- Side wall of a folding knife, between the moving blade and the outer covers.
- Covers and bolsters outside it share one outline. From the pivot it runs 10.5 mm forward and 129.5 mm back, with ends of 18 mm radius. It is 8.5 mm either side of the centre line at the pivot and widens toward the rear by 1 degree a side.
- Pins that cross it, as mm behind the pivot / mm toward the back edge from the centre line: pivot 0 / -1.5 and rear pin 123 / 0, both 2.97 mm; centre pin 66.5 / 6.6, 2.4 mm; cord-loop rivet 124.5 / 6.3, 1.9 mm.
- Two 1.9 mm pins hold the wooden cover, at 22.5 / 0 and 98 / 0. Their ends finish in this wall.
- The blade slides past its inner face with about 0.05 mm to spare.
- Up to 550 N along the handle, between pivot and centre pin.
- Salt water and oil; 1,000 a year, with no money for dies.

The wall must carry pin loads, let a steel blade rub on it and take solder for the bolsters. Half-hard brass does all three and does not rust.

A thickness of 1 mm is enough. If this wall took the whole 550 N at the centre pin, the bearing pressure would be 550 / (2.4 × 1) = 230 MPa, below the yield of half-hard brass.

The outline is laser cut, since a die would not pay at 1,000 a year, and the holes are drilled. Pivot and rear pin have 3 mm holes, the centre pin 2.5 mm and the loop's rivet 2 mm.

The two cover pins have 2 mm holes, countersunk at 90 degrees to 2.8 mm on the blade's side. Their ends are peened into these and finish flush; a raised head would foul the blade.

The model, in CadQuery:

```python
"""Plain liner."""

from math import radians, tan
import cadquery as cq

FRONT, REAR, END_R = 10.5, -129.5, 18
HALF, TAPER = 8.5, 1  # half its height at the pivot; degrees a side
LINER = 1
PIVOT, REAR_PIN, CENTRE_PIN, BAIL_PIN = (0, -1.5), (-123, 0), (-66.5, 6.6), (-124.5, 6.3)
PLAIN_PINS = [(-22.5, 0), (-98, 0)]
PIVOT_D = 3
CENTRE_D = 2.5
PIN_D = 2
PIN_HEAD = 2.8
THROUGH = [(PIVOT, PIVOT_D), (REAR_PIN, PIVOT_D), (CENTRE_PIN, CENTRE_D), (BAIL_PIN, PIN_D)]


def half(x):
    return HALF - x * tan(radians(TAPER))


def ends():
    return (
        cq.Workplane("XY")
        .center((FRONT + REAR) / 2, 0)
        .slot2D(FRONT - REAR, 2 * END_R)
        .extrude(LINER)
    )


def outline(x0=REAR - 1, x1=FRONT + 1):
    """The handle's outline between two places."""
    return [(x0, -half(x0)), (x1, -half(x1)), (x1, half(x1)), (x0, half(x0))]


side = -1  # the piece is turned over to be fitted

result = cq.Workplane("XY").polyline(outline()).close().extrude(LINER).intersect(ends())

for (x, y), d in THROUGH:
    result = result.faces(">Z").workplane(origin=(0, 0, LINER)).pushPoints([(x, side * y)]).hole(d)

result = (
    result.faces(">Z")
    .workplane(origin=(0, 0, LINER))
    .pushPoints([(x, side * y) for x, y in PLAIN_PINS])
    .cskHole(PIN_D, PIN_HEAD, 90)
)
```
